Two blocks straddle a lever guard on a breaker, and a pin through both locks the unit to it. This part carries the blocks from a rail at their right. Datum: the centreline of the finger that works the lever, and the pin's line; y is upward and x to the right.

The rail's centreline is at x = 58. It is 38.1 mm wide, with a front T-slot for M8 screws. The blocks are 12.7 mm wide and lie behind the part, centred at x = -33.15 and 28, from y = -10 to 40.8. Each has M5 threads at y = 20 and 33, and an M6 spring plunger that is set from the front at y = 0.

The finger, 25.4 mm wide, passes through the part. It comes from above at each stroke, and its lower side stops at y = 17.8. The pin pulls each block toward the door with 303 N. Sideways adjustment of 3 mm is needed; the finger's actuator is screwed to the T-slot of a cross rail, so it can be shifted sideways too, but a cable mount glued to that rail stands 0.9 mm to the left of the actuator's base. 60 a year.

The outline has a deep slot and a stepped edge, so it is laser-cut from 6.35 mm 6061-T6 with its screw slots, then drilled and countersunk.

The finger's slot is 27 mm wide, 0.8 mm clear each side. It flares by 2.5 mm a side at the mouth, because the finger leaves it at every stroke and has to find it again.

The slot leaves a bridge 14 mm wide that carries the left block. 303 N x 46.7 mm = 14.2 N m bends it by about 150 MPa, a little over half of what 6061-T6 yields at. The slot ends 13.8 mm below the finger's lowest place.

On the rail the plate grows to 79 mm long, so its two M8 screws stand 53.5 mm apart. Their slots allow at least 4.5 mm either way before the right block meets the rail. The finger has only 0.8 mm each side, so its actuator must be shifted by as much as the plate. To the left the actuator's base meets the cable mount after 0.9 mm, so as drawn the plate gets only 0.9 + 0.8 = 1.7 mm of the 3 mm that way: the mount must be glued 3 mm further left. The M5 heads are countersunk flush, and a 6.6 mm hole over each plunger lets it be set from the front.

The part in CadQuery (millimetres):

```python
"""Saddle plate. Its origin is the lower left corner of the back face; the brief's datum lies at x = 39.5, y = 10."""

import cadquery as cq

BOTH = (-1, 1)
CLEAR = {3: 3.4, 4: 4.5, 5: 5.5, 6: 6.6, 8: 9.0}
SUNK_HEAD = {3: 5.6, 4: 8.96, 5: 11.2, 6: 13.44, 8: 17.92}
PLATE = 6.35
BAR = 12.7
RAIL = 38.1
FRAME_W = 254
SIDE_X = FRAME_W / 2
RAIL_X = (FRAME_W - RAIL) / 2
INNER_X = FRAME_W / 2 - RAIL
SLOT_L = 25.4
SADDLE_X = 10.5
SADDLE_L = 50.8
SADDLE_PAD_L = 79
CLOSE_X = 50
GUIDE_W, GUIDE_END, GUIDE_FLARE, GUIDE_LEAD = 27, 14, 2.5, 7  # the finger's way through the saddle
SADDLE_SLOTS = [(RAIL_X - SADDLE_X, y) for y in (13.5, 67)]
CHEEK_XS = (BAR / 2, 67.5)
CHEEK_SCREW_YS = (30, 43)
LOCK_Y = 10  # beyond the close lever's travel

inner, outer = INNER_X - 1 - SADDLE_X, SIDE_X - SADDLE_X
left, right = (CLOSE_X - SADDLE_X + s * GUIDE_W / 2 for s in BOTH)
outline = [(0, 0), (outer, 0), (outer, SADDLE_PAD_L), (inner, SADDLE_PAD_L), (inner, SADDLE_L),
           (right + GUIDE_FLARE, SADDLE_L), (right, SADDLE_L - GUIDE_LEAD), (right, GUIDE_END),
           (left, GUIDE_END), (left, SADDLE_L - GUIDE_LEAD), (left - GUIDE_FLARE, SADDLE_L), (0, SADDLE_L)]
plate = (
    cq.Workplane("XY")
    .polyline(outline).close()
    .extrude(PLATE)
    .edges("|Z").fillet(1.5)
    .faces(">Z").workplane(origin=(0, 0, PLATE))
    .pushPoints(SADDLE_SLOTS)
    .slot2D(SLOT_L, CLEAR[8])
    .cutThruAll()
    .pushPoints([(x, y) for x in CHEEK_XS for y in CHEEK_SCREW_YS])
    .cskHole(CLEAR[5], SUNK_HEAD[5], 90)
    .pushPoints([(x, LOCK_Y) for x in CHEEK_XS])
    .hole(CLEAR[6])
)

result = plate
```
